Inside a drone's pod, electronics lie just ahead of a petrol tank. This wall keeps spilt fuel from them. Datum: main axle and centreline, heights above ground.

- It spans between two keels, each 6 mm thick, with inner faces at x = ±106. Each keel has openings 6.15 wide and 30.15 high, centred at z = 355 and 435.
- It reaches from the hull, whose inner face lies near z = 252 on the centreline, to just under a removable lid at z = 511. Both follow the given lines.
- A gear box ends at y = 53; the tank's floor begins at y = 59 and is bonded to the wall at z = 291 to 295. It brings about 60 N at 3 g.
- A 6 mm shelf with its top at z = 468 and a 30 mm tongue carries a 35 g receiver on the front side.
- Petrol and damp. 12 a year.

What matters here is a tight fit to the hull and both keels; the load is small. Birch plywood, 6 mm thick, fills the space between gear box and tank floor and gives an edge wide enough to glue. Laser cutting follows the curved hull and lid lines at no extra cost, and varnish seals the faces.

Two tabs on each side, 6 × 30 mm, go right through the keels. They set the wall's height and squareness, and they carry the tank floor's 60 N without relying on the butt joint alone.

The only opening is a slot of 30.15 × 6.15 mm for the shelf's tongue, which the glue closes again. There is no hole for wires or hoses, so the wall holds back spilt fuel. The top stays about 1.7 mm under the lid, where some vapour can pass.

CAD program (build123d, mm):

```python
"""Tank wall, drawn flat: y runs up from the chine, 406 above the ground, and z runs forward from the wall's aft face, which stands at y = 59 in the aircraft."""

import math
from bisect import bisect
from functools import cache
from itertools import accumulate
from build123d import *

GLUE = 0.15
HANDS = (1, -1)  # left, right
CHINE = 406  # height of the chine and of the wing's chord plane
NOSE_Y, FRONT_Y, REAR_Y, CONE_Y = -1315, -960, 380, 580
POD_WALL = 1.5
POD_FULLNESS = 2.6
POD_ROWS = [
    (NOSE_Y, 44, 44, 0, 33, 400, 55, 400),
    (-1305, 72, 72, 0, 46, 300, 66, 320),
    (-1285, 100, 100, 0, 61, 240, 80, 260),
    (-1250, 121, 110, 0, 75, 220, 94, 240),
    (-1200, 131, 110, 0, 87, 220, 108, 230),
    (-1100, 137, 110, 0, 99, 225, 125, 230),
    (FRONT_Y, 143, 110, 0, 103, 230, 138, 225),
    (-750, 164, 85, 0, 105, 205, 151, 215),
    (-550, 189, 60, 0, 105, 195, 157, 210),
    (-440, 211, 48, 0, 105, 200, 156, 210),
    (-360, 240, 45, 0, 105, 215, 156, 210),
    (-280, 275, 45, 0, 105, 232, 156, 210),
    (-180, 290, 50, 0.1, 105, 240, 156, 210),
    (-40, 285, 60, 0.4, 105, 240, 156, 210),
    (100, 244, 70, 0.8, 105, 245, 156, 210),
    (200, 215, 70, 0.8, 105, 250, 154, 210),
    (REAR_Y, 184, 60, 0.6, 103, 250, 148, 205),
    (480, 150, 90, 0.4, 80, 250, 116, 220),
    (CONE_Y, 62, 62, 0.3, 26, 300, 40, 300),
]
FRAME_T = 6
BAY_FRAME_Y, WING_FRAME_Y, TANK_WALL_Y = -560, -288, 59  # tank-side faces of three such walls; this one is the last
KEEL_X = 106
TAB = 30
KEEL_TABS = (355, 435)
SHELF_Z = 468
LEAD_Y = -360
ROOT_X = 240
ROOT_FOIL = (460, 14, 0.25)
SURFACE_TAIL = 78
COVE, COVE_HALF = 6, 11.4  # where the fixed skin ends ahead of the hinge, and its half thickness there
TRAIL_Y = LEAD_Y + ROOT_FOIL[0]
BULKHEAD_YS = (BAY_FRAME_Y - FRAME_T / 2, WING_FRAME_Y + FRAME_T / 2, TANK_WALL_Y - FRAME_T / 2)


def foil_height(section, along, side):
    """Height of an aerofoil's upper (1) or lower (-1) face over its chord. All sections are alike at the cove."""
    chord, camber, swell = section
    cove = chord - SURFACE_TAIL - COVE

    def naca(u):
        return 0.2969 * math.sqrt(u) - 0.123 * u - 0.3516 * u**2 + 0.2843 * u**3 - 0.1015 * u**4

    rest = max(1 - along / cove, 0)
    half = COVE_HALF * naca(along / chord) / naca(cove / chord) * (1 + swell * rest)
    return side * half + camber * 6.75 * along / cove * rest**2


def curve(points):
    return Edge.make_spline([Vector(p) for p in points], parameters=list(range(len(points))))


def loop(*lines):
    """A closed wire through runs of points: smooth along each run, straight from one run to the next."""
    edges = []
    for run, following in zip(lines, lines[1:] + lines[:1]):
        if len(run) > 1:
            edges.append(curve(run))
        if (Vector(run[-1]) - Vector(following[0])).length > 1e-6:
            edges.append(Edge.make_line(run[-1], following[0]))
    return Wire(edges)


def pod_row(y):
    """The pod's sizes at y, on curves that pass through its rows and never overshoot them."""
    k = min(max(bisect([row[0] for row in POD_ROWS], y) - 1, 0), len(POD_ROWS) - 2)

    def rate(i, n):
        i = min(max(i, 0), len(POD_ROWS) - 2)
        return (POD_ROWS[i + 1][n] - POD_ROWS[i][n]) / (POD_ROWS[i + 1][0] - POD_ROWS[i][0])

    def slope(i, n):
        before, after = rate(i - 1, n), rate(i, n)
        return 2 * before * after / (before + after) if before * after > 0 else 0

    a, b = POD_ROWS[k], POD_ROWS[k + 1]
    h = b[0] - a[0]
    t = (y - a[0]) / h
    return [(1 + 2 * t) * (1 - t) ** 2 * a[n] + t * (1 - t) ** 2 * h * slope(k, n) + t * t * (3 - 2 * t) * b[n] + t * t * (t - 1) * h * slope(k + 1, n) for n in range(1, 8)]


@cache
def pod_section(y, side):
    """Half width, and height over x, of the pod's upper (1) or lower (-1) half: a crown on a shelf that rolls off to the chine.
    Beside the wing the shelf is as high as the wing's root, so that the two blend."""

    def terms(at):
        wide, fall, sharp, *rest = pod_row(at)
        high, dome = rest[:2] if side > 0 else rest[2:]
        roll = lambda x: (math.sqrt(max(1 - (1 - min((wide - x) / fall, 1)) ** 2, 0) + sharp**2) - sharp) / (math.hypot(1, sharp) - sharp)
        crown = lambda x: max(1 - (x / dome) ** POD_FULLNESS, 0) ** 2
        return wide, high, roll, crown

    root = min(max(y, LEAD_Y + 1), TRAIL_Y)
    _, high, roll, crown = terms(root)
    shelf = (abs(foil_height(ROOT_FOIL, root - LEAD_Y, side)) / roll(ROOT_X) - high * crown(ROOT_X)) / (1 - crown(ROOT_X))
    wide, high, roll, crown = terms(y)
    return wide, lambda x: roll(abs(x)) * (shelf + (high - shelf) * crown(abs(x)))


@cache
def pod_trace(y, side, inset, thick=0):
    """Fine points (x, height) from beyond the chine to the middle, inset under the skin, for a frame of that thickness."""

    def point(at, turn):
        wide, height = pod_section(at, side)
        return complex(x := wide * math.cos(turn), height(x))

    points = []
    for k in range(161):
        turn = k * math.pi / 320
        here = point(y, turn)
        way = point(y, turn + 0.001) - point(y, max(turn - 0.001, 0))
        way /= abs(way)
        lean = abs(((point(y + 0.5, turn) - point(y - 0.5, turn)) / way).imag)
        points.append(here + 1j * way * (inset * math.hypot(1, lean) + lean * thick / 2))
        if k == 0:
            points.insert(0, points[0] - 60 * way)
    points[-1] = complex(0, points[-1].imag)
    return points


def pod_line(y, side, inset=0.0, floor=0.0, thick=0, count=20):
    """Points (x, z) across one half of the pod from floor to floor, closer where it bends."""
    trace = pod_trace(y, side, inset, thick)
    k = max(i for i, p in enumerate(trace) if p.imag <= floor or i == 0)
    a, b = trace[k], trace[k + 1]
    trace = [a + (b - a) * (floor - a.imag) / (b.imag - a.imag), *trace[k + 1 :]]
    run = [0, *accumulate(abs(b - a) for a, b in zip(trace, trace[1:]))]
    half = []
    for n in range(count + 1):
        s = run[-1] * (0.35 * n / count + 0.65 * (n / count) ** 2)
        i = min(bisect(run, s) - 1, len(run) - 2)
        half.append(trace[i] + (trace[i + 1] - trace[i]) * (s - run[i]) / (run[i + 1] - run[i]))
    return [(p.real, side * p.imag) for p in half] + [(-p.real, side * p.imag) for p in half[-2::-1]]


def pod_outline(y, inset, thick=0):
    """Upper and lower line of a whole section, meeting at the chine."""
    upper, lower = pod_line(y, 1, inset, 0, thick), pod_line(y, -1, inset, 0, thick)
    wide = min(upper[0][0], lower[0][0])
    return [[(wide, 0), *[p for p in line[1:-1] if abs(p[0]) < wide or abs(p[1]) > 1], (-wide, 0)] for line in (upper, lower)]


def frame_face(y, thick):
    """The outline of a frame whose middle lies at y, about the chine."""
    upper, lower = pod_outline(y, POD_WALL + GLUE / 3, thick)
    return Face(loop(upper, lower[::-1]))


def keel_tabs(heights):
    return [(hand * (KEEL_X + FRAME_T / 2), z - CHINE) for hand in HANDS for z in heights]


y = BULKHEAD_YS[2]
shelf = True

with BuildPart() as frame:
    with BuildSketch():
        add(frame_face(y, FRAME_T))
        Rectangle(2 * KEEL_X, 400, mode=Mode.INTERSECT)
        with Locations(*keel_tabs(KEEL_TABS)):
            Rectangle(FRAME_T, TAB)
        if shelf:
            with Locations((0, SHELF_Z - FRAME_T / 2 - CHINE)):
                Rectangle(TAB + GLUE, FRAME_T + GLUE, mode=Mode.SUBTRACT)
    extrude(amount=FRAME_T)

result = frame.part
```
